- Links the calf frame of a knee exerciser to the carriage that drives it, through a slot in the rail. Datum: the hinge pin in the carriage; y toward the knee, z up.
- Hinge: a 5 mm hardened pin in a dry bush, 6 mm outside and 6 mm long.
- Calf frame: held rigidly by an 8 mm pin at y 52, z 29 and a 4 mm pin at y 72.5, z 26.5.
- Carriage and calf frame both have slots 6.5 mm wide for it. Between them it passes two rubber lips that wipe a plate about 6 mm thick.
- A 16 mm lead screw runs along y, its axis 16 mm below the hinge.
- It swings from about 4° down to 55° up from the position given.
- Load at the hinge, drive at its limit: about 890 N lengthwise and 240 N vertically.
- 1,500 a year.

Everything that it passes through is a narrow slot, so the part is a flat plate. I laser-cut it from 6 mm S355, then drill the three holes in one jig and ream those for the bush and the 8 mm pin. Zinc plating, passivated black, protects it where it shows.

A low toe runs back from the hinge under the lips, then an upright rises to a round head of 9.5 mm radius and a short tail for the second pin. The toe's underside climbs 2.5 mm toward the upright. Level, it would touch the lead screw when the neck swings 4° down.

The weakest section is where the toe meets the upright, 6 × 7.7 mm and 36.5 mm from the hinge. There 240 N bends it with 8.8 N m, or 149 MPa, and 890 N adds 19 MPa. Against a yield of 355 MPa that is a factor of two.

The part in FreeCAD (millimetres):

```python
"""Neck."""

import math
import FreeCAD as App
import Part
from FreeCAD import Vector

lead_in = 0.5  # at the mouths of seats
neck_t, neck_h, neck_r, neck_back = 6, 45, 9.5, 12  # the neck is fast in the clevis, and runs between the slot's lips
toe_reach = 52
toe_h = 16
toe_r = 4.5
toe_bush = 6
toe_relief = 2.5
calf_pitch = 4.6
clevis_a, clevis_drop = 443, 133
bow_a = 422
bow_drop = 118
clevis_t = 15
pin_d = 8
clevis_reach = math.hypot(clevis_a - bow_a, clevis_drop - bow_drop)
clevis_end, clevis_lean = clevis_reach - 4.5, math.atan2(clevis_drop - bow_drop, clevis_a - bow_a) - math.radians(calf_pitch)
tail_r = 5
tail_pin = 4
tail_drop = clevis_t / 2 - tail_r
tail_reach = (clevis_end - tail_r + tail_drop * math.sin(clevis_lean)) / math.cos(clevis_lean)
Z = Vector(0, 0, 1)


def rounded(a, b, c, r):
    """Start, middle and end of the arc that rounds the corner b between a and c."""
    u, v = (a - b).normalize(), (c - b).normalize()
    half = u.getAngle(v) / 2
    return (b + u * (r / math.tan(half)), b + (u + v).normalize() * (r / math.sin(half) - r), b + v * (r / math.tan(half)))


def mouth(at, way, d):
    """The lead-in of a seat that runs from at along way."""
    return Part.makeCone(d / 2 + lead_in, d / 2 - 0.1, lead_in + 0.1, at, way)


neck_holes = [((-toe_reach, toe_h), toe_bush), ((0, neck_h), pin_d), ((tail_reach, neck_h - tail_drop), tail_pin)]


def neck_blank():
    """The toe, the upright with its round head, and the tail. x is the brief's y and y its z, but from the lead screw's axis under the 8 mm pin: the hinge lies at (-52, 16)."""
    tip, sole, instep = -toe_reach - toe_r, toe_h - toe_r, toe_h + toe_r
    end, low, high = tail_reach + tail_r, neck_h - tail_drop - tail_r, neck_h - tail_drop + tail_r

    toe_end = Vector(toe_r - toe_reach, sole, 0)
    heel = Vector(neck_back, sole + toe_relief, 0)
    armpit = Vector(neck_back, low, 0)
    head = Vector(0, neck_h, 0)
    head_side = Vector(-neck_r, neck_h, 0)

    # the fillet between the tail's top and the round head
    nape_r = 3
    rise = high + nape_r - neck_h
    nape = Vector(math.sqrt((neck_r + nape_r) ** 2 - rise ** 2), high + nape_r, 0)
    down, inward = Vector(0, -1, 0), (head - nape).normalize()
    nape_end = nape + inward * nape_r

    # arcs by three points, and sharp corners by one, joined by straight lines
    bends = [
        (Vector(-toe_reach, instep, 0), Vector(tip, toe_h, 0), Vector(-toe_reach, sole, 0)),
        (toe_end,),
        rounded(toe_end, heel, armpit, 4),
        rounded(heel, armpit, Vector(end, low, 0), 6),
        (Vector(tail_reach, low, 0), Vector(end, neck_h - tail_drop, 0), Vector(tail_reach, high, 0)),
        (nape + down * nape_r, nape + (down + inward).normalize() * nape_r, nape_end),
        (nape_end, Vector(0, neck_h + neck_r, 0), head_side),
        rounded(head_side, Vector(-neck_r, instep, 0), Vector(tip, instep, 0), 6),
    ]
    edges = []
    for k, bend in enumerate(bends):
        if len(bend) == 3:
            edges.append(Part.Arc(*bend).toShape())
        following = bends[(k + 1) % len(bends)][0]
        if (following - bend[-1]).Length > 1e-6:
            edges.append(Part.LineSegment(bend[-1], following).toShape())
    return Part.Face(Part.Wire(edges))


neck = neck_blank().extrude(Z * neck_t)
for at, d in neck_holes:
    neck = neck.cut(Part.makeCylinder(d / 2, neck_t + 2, Vector(*at, -1)))
    neck = neck.cut(mouth(Vector(*at, 0), Z, d))

result = neck
Part.show(result)
```
